The upper run of a robot's left track sags between its wheels. It needs a support that stands out from the drive housing beside it.

Datum: the housing's top face, at its front outer corner; u forward, v outward, w up, in mm.

- Housing top: flat, from v -55 to 0 and back to u -238. It can be tapped for screws.
- Track: two guide ribs run underneath it, with tips at w 3.3, from v 6.2 to 11.8 and from v 72.2 to 77.8. Its outer edge is at v 80. The ribs should slide on the support, and the teeth between them must not touch.
- A flipper swings past in front. It reaches back to u 7.4, between v -50 and 0.
- Load: the belt's weight and bounce, 20 N at the outer rib.
- Grit and water; easy to replace when worn.
- One per robot, 40 a year.

There are only 3.3 mm between the housing and the ribs, so a flat 3 mm plate fits, with 0.3 mm to spare. The ribs touch it only when the belt sags. The teeth stay above it.

The plate lies on the housing and reaches out to v 79, under both ribs. With 20 N at the outer rib, 75 mm from the housing's edge, the moment is 1.5 Nm. The 78 mm of width that the housing backs has a modulus of 117 mm³, so the stress is 13 MPa and the tip sinks about 0.2 mm. No fold or rib is needed.

In front the plate is stepped. Over the flipper's path it stops level with the housing, 7 mm clear. From v 4 outward it runs on to u 30.

Aluminium 6061-T6 is laser-cut, drilled for three countersunk M4 screws and tumbled, so that no edge cuts the belt. Three screws free it when it is worn.

CAD program (build123d, mm):

```python
"""Track slide left.

Drawn from the robot's origin: x forward, y to the left (outward here), z up. The brief's datum, the front outer corner of the pod's top, lies at (-62, 180, 166)."""

import functools
from collections import namedtuple
from build123d import *

TRACK_Y = 222
TRACK_W = 76
HULL_Y = 125
POD_Y = 180
POD_FRONT_X = -62
POD_TOP = 166
SLIDE_T, SLIDE_Y = 3, TRACK_Y + TRACK_W / 2 - 1
CLEARANCE = {3: 3.4, 4: 4.5, 5: 5.5, 6: 6.6}
SUNK = "ISO10642"
CAP_HEAD = {3: 5.5, 4: 7, 5: 8.5, 6: 10}
FROM_TOP = (Align.CENTER, Align.CENTER, Align.MAX)
HERE = Location()


def on_top(z, points):
    return [Pos(x, y, z) for x, y in points]


Screws = namedtuple("Screws", "kind d length places")
SLIDE_POINTS = [(x, 150) for x in (-178, -135, -92)]
SLIDE_SCREWS = Screws(SUNK, 4, 8, on_top(POD_TOP + SLIDE_T, [(x, side * y) for x, y in SLIDE_POINTS for side in (-1, 1)]))


def bore(places, d, depth):
    """Holes from each place down its z."""
    with Locations(*places):
        Cylinder(d / 2, depth, align=FROM_TOP, mode=Mode.SUBTRACT)


def seen_from(origin, screws, frames):
    return [origin.inverse() * frame * place for frame in frames for place in screws.places]


def clearance(screws, origin=HERE, frames=(HERE,), sink=0):
    """Clearance holes, countersunk or counterbored where the head asks for it. origin: where the piece lies among the screws."""
    places, d = seen_from(origin, screws, frames), CLEARANCE[screws.d]
    bore(places, d, screws.length)
    if screws.kind == SUNK:
        mouth = 2.24 * screws.d + 0.1
        with Locations(*places):
            Cone(d / 2, mouth / 2, (mouth - d) / 2, align=FROM_TOP, mode=Mode.SUBTRACT)
    if sink:
        bore(moved_up(places, sink), CAP_HEAD[screws.d] + 1, sink)


def moved_up(places, by):
    return [place * Pos(0, 0, by) for place in places]


def outline(*corners, mode=Mode.ADD):
    """A polygon of the current sketch; a third number rounds that corner."""
    with BuildSketch() as shape:
        Polygon(*[corner[:2] for corner in corners], align=None)
        for x, y, *r in corners:
            if r:
                fillet(shape.vertices().sort_by_distance((x, y, 0))[0], r[0])
    add(upward(shape.face()), mode=mode)


def upward(face):
    return face if face.normal_at().Z > 0 else -face


@functools.cache
def track_slide():
    """Covers the pod and carries the track's upper run by its two guides. Drawn as the right one."""
    with BuildPart() as piece:
        with BuildSketch(Plane.XY.offset(POD_TOP)):
            outline((-205, -HULL_Y - 1, 3), (-205, -POD_Y, 3), (-140, -POD_Y, 6), (-140, -SLIDE_Y, 6), (-32, -SLIDE_Y, 6), (-32, -POD_Y - 4, 6), (POD_FRONT_X, -POD_Y - 4, 4), (POD_FRONT_X, -HULL_Y - 1, 3))
        extrude(amount=SLIDE_T)
        clearance(SLIDE_SCREWS)
    return piece.part


result = mirror(track_slide(), Plane.XZ)
```
